Solvent and acid vapours at up to 1 bar below room pressure must never touch the rubber of a pump's diaphragm, and this part covers its front. The rubber is 80 mm across, with a stiff hub of 40 mm, a rim clamped under a flat plate from 70 mm outward, and between them a web with a roll 1.6 mm high; the hub moves 3 mm each way at 1,450 rpm, and its edge 3.2 mm as it rocks. The two are joined in the rubber's hot mould, through an open polyamide weave that lies against this part's back, 78 mm across and 0.3 mm thick, and carries the air's load; 6,000 are needed a year.

PTFE stands the vapours and the heat of the rubber mould, but it does not recover from stretching as rubber does. So it is a thin film, 0.2 mm, which only has to bend. It follows the web's roll: three arcs that store 0.45 mm of length over the 15 mm between hub and rim. Hub travel takes up about 0.34 mm of that.

The disc is whole, with no hole in the middle, so there is no joint in the vapour. It runs out to the full 80 mm. Vapour would have to cross 5 mm of clamped rim to reach the rubber at its edge.

It is laser cut flat from film, under extraction, and etched on the back, since plain PTFE does not bond. The diaphragm's mould then forms the roll and bonds the film in the same step.

CAD program (OpenSCAD, mm):

```openscad
// Diaphragm facing.

$fn = 360;

CHAMBER_D = 70;
HUB_D = 40;
DIAPHRAGM_D = 80;
FILM = 0.2;
ROLL = 1.6;  // slack moulded into the web, toward the vacuum; the stroke takes most of it up, and does not stretch the facing

ARC_STEPS = 16;

// Points on an arc, from angle a to angle b, with the first n left out.
function arc(centre, r, a, b, n = 0) =
    [for (i = [n : ARC_STEPS])
        let (t = a + (b - a) * i / ARC_STEPS)
        centre + r * [cos(t), sin(t)]];

// The roll at a depth under the wetted face, from the hub outward; three arcs make it.
function roll(depth) =
    let (
        quarter = (CHAMBER_D - HUB_D) / 8,
        radius = pow(quarter, 2) / ROLL + ROLL / 4,
        turn = asin(quarter / radius)
    )
    concat(
        arc([HUB_D / 2, radius], radius + depth, -90, -90 + turn),
        arc([HUB_D / 2 + 2 * quarter, ROLL - radius], radius - depth, 90 + turn, 90 - turn, 1),
        arc([CHAMBER_D / 2, radius], radius + depth, -90 - turn, -90, 1)
    );

function reversed(points) = [for (i = [len(points) - 1 : -1 : 0]) points[i]];

// A layer of the diaphragm between two depths under its wetted face.
module web_section(top, bottom, outside = DIAPHRAGM_D) {
    polygon(concat(
        [[0, -top]],
        roll(top),
        [[outside / 2, -top], [outside / 2, -bottom]],
        reversed(roll(bottom)),
        [[0, -bottom]]
    ));
}

module facing() {
    rotate_extrude()
        web_section(0, FILM);
}

facing();
```
